- Carries a cam and a lever in the hip joint of a walking aid, and lets them turn together.
- Datum: the flange face of the inner bush. The outer bush's flange face is 14.4 further out.
- Bushes: plastic, 8 bore, 5.5 long with the flange, flange 15 across.
- From the inner bush outward: lever 3 thick, cam 7 thick, both with ground 10 bores. The cam's middle is at 7. They must have no play on the shaft.
- A separate pin passes the torque from cam to lever.
- A 0.5 shim of 8 × 14 goes before the outer flange; total end play 0.2.
- Load: 277 N across the axis at the cam; now and then a sideways snag that tips the shaft with 7.3 N m; 145 degrees of swing, one stride a second.
- Damp, with sweat and some grease. 16,000 a year.

Torque bypasses the shaft, so it only has to stay straight and run smoothly. Each bush takes about 140 N, or 510 N in a snag. The arm is longest at the outer journal, whose root lies 0.7 before its bush: 510 × 3.15 / 50 mm³, about 32 MPa. The bushes set the diameter, not strength.

At 16,000 a year a stepped pin is worth heading: little steel is cut away, and only the running and pressed faces are ground. Boron bolt steel heads well and hardens to 36 HRC, and nickel plating keeps rust off the bushes.

The journals are 7.96 mm and 5.6 long. The inner one passes just through its bush; the outer one first crosses the shim and the end play, so it reaches 4.9 into its bush and ends 0.6 short of the far end. Between them a 10.03 mm seat takes lever and cam with a 0.03 press. Both are pushed home against a collar of 14 mm, 3.2 thick, which fills the space to the shim. The seat's last 0.5 mm tapers to 9.6, so the shaft and not the lever runs on the inner flange.

The part in FreeCAD (millimetres):

```python
"""Pivot shaft."""

import FreeCAD as App
import Part
from FreeCAD import Vector

SHIM_OD = 14
LEVER_T, CAM_T, SHAFT_COLLAR, JOURNAL_D, JOURNAL_L = 3, 7, 3.2, 7.96, 5.6
HUB_BORE, HUB_GRIP, SHAFT_STEP = 10, 0.03, 0.5  # cam and lever are pressed on against the collar; the seat's end runs on the bush's flange
SHAFT_SEAT = SHAFT_STEP + LEVER_T + CAM_T


def shaft_profile(stock=0):
    """z from the shoulder on the inner bush; stock is left on the faces that are ground."""
    tip, seat, top = JOURNAL_D / 2 + stock, (HUB_BORE + HUB_GRIP) / 2 + stock, SHAFT_SEAT + SHAFT_COLLAR
    return [(0, -JOURNAL_L), (JOURNAL_D / 2 - 0.5, -JOURNAL_L), (tip, 0.5 + stock - JOURNAL_L), (tip, 0), (HUB_BORE / 2 - 0.2, 0), (seat, SHAFT_STEP), (seat, SHAFT_SEAT),
            (SHIM_OD / 2 - 0.2, SHAFT_SEAT), (SHIM_OD / 2, SHAFT_SEAT + 0.2), (SHIM_OD / 2, top - 0.2), (SHIM_OD / 2 - 0.2, top), (tip, top),
            (tip, top + JOURNAL_L - 0.5 - stock), (JOURNAL_D / 2 - 0.5, top + JOURNAL_L), (0, top + JOURNAL_L)]


profile = [Vector(x, 0, z) for x, z in shaft_profile()]
face = Part.Face(Part.makePolygon(profile + profile[:1]))

result = face.revolve(Vector(0, 0, 0), Vector(0, 0, 1), 360)
Part.show(result)
```
